Under the collar of a stainless pump outlet, an M6 × 35 bolt has to be held crosswise, its axis 92 mm from the outlet's centre line and 8 mm below the collar's lower edge. The collar is 168 mm in diameter; beneath it a cone narrows to the 148 mm pipe over 12 mm of height. The bolt carries no working load, but the spot is under water and gets knocked in handling. One is fitted to each pump, 40 a year.

A single small lug is enough, cut from 6 mm 304 so that it welds to the stainless outlet and doesn't rust. The thickness gives the M6 thread one diameter of length, so the bolt screws into the lug itself and needs no nut.

The back edge follows the outlet's profile: it slopes with the cone for 12 mm, then runs 4 mm down the straight pipe. The lug therefore locates itself in height against the cone, and the weld has no gap to fill.

It is 16 mm high with the hole in the middle, and reaches 100 mm from the centre line, which leaves 5 mm of metal around the thread. The two outer corners are rounded at 4 mm, so slings and hands don't catch on them. The outline is laser-cut, and the hole is drilled and tapped.

The model, in build123d:

```python
"""Collar ear. Its back fits the cone under the collar; a bolt lies across it. z = 0 is the collar's lower edge."""

from build123d import *

PLATE = 6
OUTLET_D = 148
COLLAR_OD = 168
COLLAR_CONE = 12
COLLAR_EAR_H = 16
COLLAR_BOLT_R = 92


def at(point, z_dir=(0, 0, 1), x_dir=None):
    """A place with the piece's z along z_dir."""
    return Plane(point, x_dir=x_dir or ((0, 1, 0) if abs(z_dir[0]) > 0.5 else (1, 0, 0)), z_dir=z_dir).location


def outline(plane, points, rounds=()):
    """A polygon; a point with a third number is rounded to that radius. rounds: circles (x, y, radius) that join it."""
    with BuildSketch(plane) as shape:
        Polygon(*[p[:2] for p in points], align=None)
        for x, y, radius in (p for p in points if len(p) == 3):
            fillet(shape.vertices().sort_by_distance((x, y, 0))[0], radius)
        for x, y, radius in rounds:
            with Locations((x, y)):
                Circle(radius)
    return shape.sketch


COLLAR_BOLT = at((COLLAR_BOLT_R, -PLATE / 2, -COLLAR_EAR_H / 2), (0, -1, 0))

tip = COLLAR_BOLT_R + COLLAR_EAR_H / 2
with BuildPart() as ear:
    extrude(outline(Plane.XZ, [(COLLAR_OD / 2, 0), (OUTLET_D / 2, -COLLAR_CONE), (OUTLET_D / 2, -COLLAR_EAR_H), (tip, -COLLAR_EAR_H, 4), (tip, 0, 4)]), PLATE / 2, both=True)
    with Locations(COLLAR_BOLT):
        Hole(6 / 2)

result = ear.part
```
